Each side of a quadcopter stands on one leaning leg. The mount joins the leg to the floor, and the leg must come off for repair.

Datum: aircraft centre, floor's underside; mm, x outward, z up.
- Floor: 3.4 holes at (73, ±12.5) and (98, ±12.5), screws from above, ends 4 to 4.8 below the floor. The floor reaches x = 103, y = ±17.
- Leg: ends in a neck 15.95 in diameter that leans 25 degrees inward as it rises. Its axis passes x = 94.3, z = -22.6, and its end lies 18 further up that axis. The neck has an M4 cross thread along y, 6 above that point.
- The payload cage ends at x = 51.
- Load: in a hard landing 80 N upward, acting 190 fore or aft of the leg. A brace lower down takes the sideways spread.
- Outdoors, wet grass.
- 240 a year.

The hard case is the tipping moment, 80 x 0.19 = 15 N m. Over the 25 mm between the screw rows that is 610 N, or about 305 N a screw. At least 4 mm of thread in aluminium holds this easily; in nylon the bore would also work loose round the neck. I mill the mount from 6061 and anodise it.

A flange 34 x 34 mm and 5 mm thick lies under the floor, with four M3 threads straight through it. From it a boss 22 mm wide reaches down to a face square to the leg. The boss is narrower than the screw rows, so the threads stay open below.

The 16 mm bore enters that face at 25 degrees and runs 18 mm deep, with a lead-in. It ends about 3 mm short of the floor. It leaves 3 mm of wall on each side. One 4.5 mm hole through the side of the boss lets the M4 screw pin the neck, and once the brace is unscrewed from the leg's skid, taking out that screw frees the leg.

The profile is cut from both sides, then the bore on an angle plate.

CAD program (CadQuery, mm):

```python
"""Leg mount."""

import math
import cadquery as cq

M3 = 3
CLEAR4 = 4.5
LEAD = 0.4
FLOOR_Z = 328.5
FLOOR_T = 2
BELLY_Z = FLOOR_Z - FLOOR_T
SPACER_X = 98
SPACER_Y = 12.5
TAB_X = 103
TAB_Y = 17
SKID_X = 230
SKID_Z = 13
LEAN = 25
FERRULE_END = 339
LEG_SCREW_S = 327
MOUNT_FACE_S = 321
NECK_D = 16
MOUNT_IN, MOUNT_FLANGE, MOUNT_BOSS_W, MOUNT_FACE_W, MOUNT_SCREW_X = 69, 5, 22, 24, 73


def turned(x, y, angle):
    a = math.radians(angle)
    return x * math.cos(a) - y * math.sin(a), x * math.sin(a) + y * math.cos(a)


def on_leg(s, out=0):
    """X and Z of a point s along the right leg and out from its axis."""
    x, z = turned(out, s, LEAN)
    return SKID_X + x, SKID_Z + z


def mount_outline():
    """Seen along the skid, with Z from the floor's underside."""
    face = [on_leg(MOUNT_FACE_S, s * MOUNT_FACE_W / 2) for s in (-1, 1)]
    return [(MOUNT_IN, 0), (MOUNT_IN, -MOUNT_FLANGE), *[(x, z - BELLY_Z) for x, z in face], (TAB_X, -MOUNT_FLANGE), (TAB_X, 0)]


def in_mount(s, y=0):
    x, z = on_leg(s)
    return x, y, z - BELLY_Z


MOUNT_SCREWS = [(x, y) for x in (MOUNT_SCREW_X, SPACER_X) for y in (-SPACER_Y, SPACER_Y)]
LEG_WAY = cq.Vector(-math.sin(math.radians(LEAN)), 0, math.cos(math.radians(LEAN)))

boss = cq.Workplane("XZ").polyline(mount_outline()).close().extrude(MOUNT_BOSS_W / 2, both=True)
flange = (
    cq.Workplane("XY")
    .center((MOUNT_IN + TAB_X) / 2, 0)
    .rect(TAB_X - MOUNT_IN, 2 * TAB_Y)
    .extrude(-MOUNT_FLANGE)
)

# The leg's neck, with a 45 degree lead-in
neck = (
    cq.Workplane(cq.Plane(origin=in_mount(MOUNT_FACE_S), xDir=(0, 1, 0), normal=LEG_WAY))
    .circle(NECK_D / 2)
    .extrude(FERRULE_END - MOUNT_FACE_S)
)
lead_in = cq.Workplane(
    obj=cq.Solid.makeCone(NECK_D / 2 + LEAD, NECK_D / 2, LEAD, cq.Vector(*in_mount(MOUNT_FACE_S)), LEG_WAY)
)

leg_screw = (
    cq.Workplane("XZ", origin=in_mount(LEG_SCREW_S, -MOUNT_BOSS_W / 2))
    .circle(CLEAR4 / 2)
    .extrude(-MOUNT_BOSS_W / 2)
)
mount_screws = cq.Workplane("XY").pushPoints(MOUNT_SCREWS).circle(M3 / 2).extrude(-MOUNT_FLANGE)

result = boss.union(flange).cut(neck).cut(lead_in).cut(leg_screw).cut(mount_screws)
```
